Design the shaft that carries a vacuum pump's aluminium rotor at 60,000 rpm. The datum is the face against which the upper bearing sits. Below it come that bearing (10 mm bore, 6 mm wide), a magnet hub (9 mm bore, to −96 mm), the lower bearing (8 mm bore, to −103 mm) and an M8 × 0.75 nut 10 mm long, which clamps them all at 3 N m; the shaft must be held from its lower end meanwhile. A fixed plate with a 14 mm bore surrounds it from 3 to 6 mm. The rotor sits at 22 mm, with a 12 mm bore 18 mm deep and four M4 threads on a 22 mm circle, from 45°. It must stay centred when spinning and at 120 °C, and no gas may be trapped. One per pump, 1,000 a year.

Bearing seats need a hard, true surface that doesn't rust, so the shaft is 17-4PH, turned, hardened and ground.

Its diameters step down from 13 mm at the shoulder to 10, 9 and 8 mm, so each part slides on from below. Each bearing seat ends 0.5 mm off the hub's end face, which makes the nut clamp the rings and hub against the shoulder, not against the small steps between seats.

The rotor's pilot is 12.036 mm across. At its tip, heat and speed open the aluminium bore by about 0.024 mm more than the steel pilot grows, and the remaining interference keeps it centred. A 31 mm flange, 5 mm thick, takes the four screws. A 3 mm bore down the pilot meets a cross hole below the flange and vents the space behind it. In the lower end, a 4 mm hexagon socket takes the holding key.

The part in CadQuery (millimetres):

```python
"""Shaft."""

from math import cos, radians, tan
import cadquery as cq

CLEAR = {3: 3.4, 4: 4.5, 5: 5.5, 6: 6.6}
CLOSE = 0.005
EDGE = 0.5
PILOT_TIGHT = 0.018  # ground to suit the rotor's bore; full speed and 120 C take 0.012 of it at the pilot's tip
RECESS_H = 7
COVER_H = 18
BASE_H = 56
FLOOR_Z = 22
BELL_H = 74
PILOT_R, PILOT_H, ROTOR_BOLT_R = 6, 16, 11
TOWER_H = 93
UPPER_BEARING, LOWER_BEARING = (10, 22, 6), (8, 22, 7)
HOLDER_H = 11
LIP_H = 2.8
LIFT = 0.2
SHAFT_R, SHOULDER_R, SHAFT_FLANGE_R, SHAFT_FLANGE_T, THREAD_L = 4.5, 6.5, 15.5, 5, 11
KEY_FLATS, KEY_DEPTH, KEY_HOLE, KEY_MOUTH_R = 4, 4.5, (4.1, 6), 2.5
VENT_BORE = 3
VENT_DEPTH = 28
BASE_Z = COVER_H
TOWER_Z = BASE_Z + FLOOR_Z
MIDDLE_Z = BASE_Z + BASE_H
RETAINER_Z = TOWER_Z + TOWER_H
SHAFT_Z = RETAINER_Z - (LIFT + LIP_H)
LOWER_HOLDER_Z = BASE_Z + RECESS_H
LOWER_BEARING_Z = LOWER_HOLDER_Z + (HOLDER_H - LOWER_BEARING[2]) / 2
HUB_Z = LOWER_BEARING_Z + LOWER_BEARING[2]
ROTOR_Z = MIDDLE_Z + 4
SHAFT_HEAD = ROTOR_Z + BELL_H - SHAFT_Z
SHAFT_END = LOWER_BEARING_Z - THREAD_L - SHAFT_Z
HUB_SEAT = (HUB_Z + EDGE - SHAFT_Z, EDGE - UPPER_BEARING[2])
JOURNALS = [(LOWER_BEARING[0] / 2, SHAFT_END, HUB_SEAT[0]), (SHAFT_R - CLOSE, *HUB_SEAT), (UPPER_BEARING[0] / 2, HUB_SEAT[1], 0),
            (PILOT_R + PILOT_TIGHT, SHAFT_HEAD, SHAFT_HEAD + PILOT_H)]

under = SHAFT_HEAD - SHAFT_FLANGE_T
steps = [*JOURNALS[:3], (SHOULDER_R, 0, under), (SHAFT_FLANGE_R, under, SHAFT_HEAD), JOURNALS[3]]
outline = [(r, z) for r, low, high in steps for z in (low, high)]

body = (
    cq.Workplane("XZ")
    .polyline([(0, SHAFT_END), *outline, (0, SHAFT_HEAD + PILOT_H)])
    .close()
    .revolve(360, (0, 0), (0, 1))
    .faces("<Z or >Z")
    .edges()
    .chamfer(EDGE)
)

rotor_bolts = (
    cq.Workplane("XY", origin=(0, 0, under))
    .polarArray(ROTOR_BOLT_R, 45, 360, 4)
    .circle(CLEAR[4] / 2)
    .extrude(SHAFT_FLANGE_T)
)
body = body.cut(rotor_bolts)

# The room behind the pilot is vented through a cross hole below the flange
body = body.faces(">Z").workplane(origin=(0, 0, 0)).hole(VENT_BORE, VENT_DEPTH)
cross_vent = (
    cq.Workplane("YZ", origin=(0, 0, SHAFT_HEAD + PILOT_H - VENT_DEPTH + VENT_BORE))
    .circle(VENT_BORE / 2)
    .extrude(SHOULDER_R + 1, both=True)
)
body = body.cut(cross_vent)

# A hexagon key holds the shaft while its nut is turned; the socket's mouth is a 60 degree centre
body = body.faces("<Z").workplane(origin=(0, 0, 0)).hole(*KEY_HOLE)
key_mouth = (
    cq.Workplane("XZ")
    .polyline([(0, SHAFT_END), (KEY_MOUTH_R, SHAFT_END), (0, SHAFT_END + KEY_MOUTH_R / tan(radians(30)))])
    .close()
    .revolve(360, (0, 0), (0, 1))
)
key_socket = (
    cq.Workplane("XY", origin=(0, 0, SHAFT_END))
    .polygon(6, KEY_FLATS / cos(radians(30)))
    .extrude(KEY_DEPTH)
)
result = body.cut(key_mouth).cut(key_socket)
```
